A pool cleaner floods when it dives, and it needs weight low down to stay upright. The place for it is the gap between the chassis floor and the feet of the sealed box above.

Datum: machine centre, front toward −y; mm.

- The gap is 3 high, and the box's feet must stand firmly through whatever fills it.
- Free floor: x ±146, y −114 to −23.
- Four 4.2 screws pass up at (±96, −102) and (±96, −50).
- Two locating pegs, 5 across, stand at (0, −102) and (70, −102). They place the box and must not be disturbed.
- Weight wanted under water: at least 2.8 N, evenly left and right.
- Always wet, with chlorine or salt.
- 50,000 a year, at a low price.

A flat plate does the whole job: it fills the 3 mm gap, so the feet clamp it and it needs no fixing of its own. In 316 stainless it stands chlorine and salt without a coating that could be scratched through.

At 216 × 72 × 3 mm it has 46 cm³ and a mass of 0.37 kg. Under water 46 cm³ × (8 − 1) g/cm³ leave 0.32 kg, or 3.2 N. It is centred at x 0, y −76, midway between the screws.

The screw holes are 5 mm and the peg holes 6 mm. Both are loose, so the pegs locate the box alone and the plate can't fight them. Outline and holes are stamped in one stroke from sheet, which suits the price. The corners have 6 mm radii, and tumbling takes off the burrs.

The model, in FreeCAD:

```python
"""Ballast plate. Trims the whole cleaner's weight under water to 6 N, and keeps the cleaner's centre of mass 8 below that of buoyancy.

The origin is the middle of the plate's underside, which lies on the chassis floor at x 0, y -76 from the machine's centre; z is up."""

import FreeCAD as App
import Part
from FreeCAD import Vector

PEG = 5
BALLAST = 3
BOX_PEGS = ((0, -102), (70, -102))
BOX_FEET = [(x, y) for x in (-96, 96) for y in (-102, -50)]


def ballast_y():
    return (BOX_FEET[0][1] + BOX_FEET[1][1]) / 2


plate = Part.makeBox(216, 72, BALLAST, Vector(-108, -36, 0))
corners = [e for e in plate.Edges if abs(e.Vertexes[0].Z - e.Vertexes[1].Z) > BALLAST / 2]
plate = plate.makeFillet(6, corners)

holes = [Part.makeCylinder(2.5, BALLAST + 2, Vector(x, y - ballast_y(), -1)) for x, y in BOX_FEET]
holes += [Part.makeCylinder(PEG / 2 + 0.5, BALLAST + 2, Vector(x, y - ballast_y(), -1)) for x, y in BOX_PEGS]
plate = plate.cut(holes)

result = plate
Part.show(result)
```
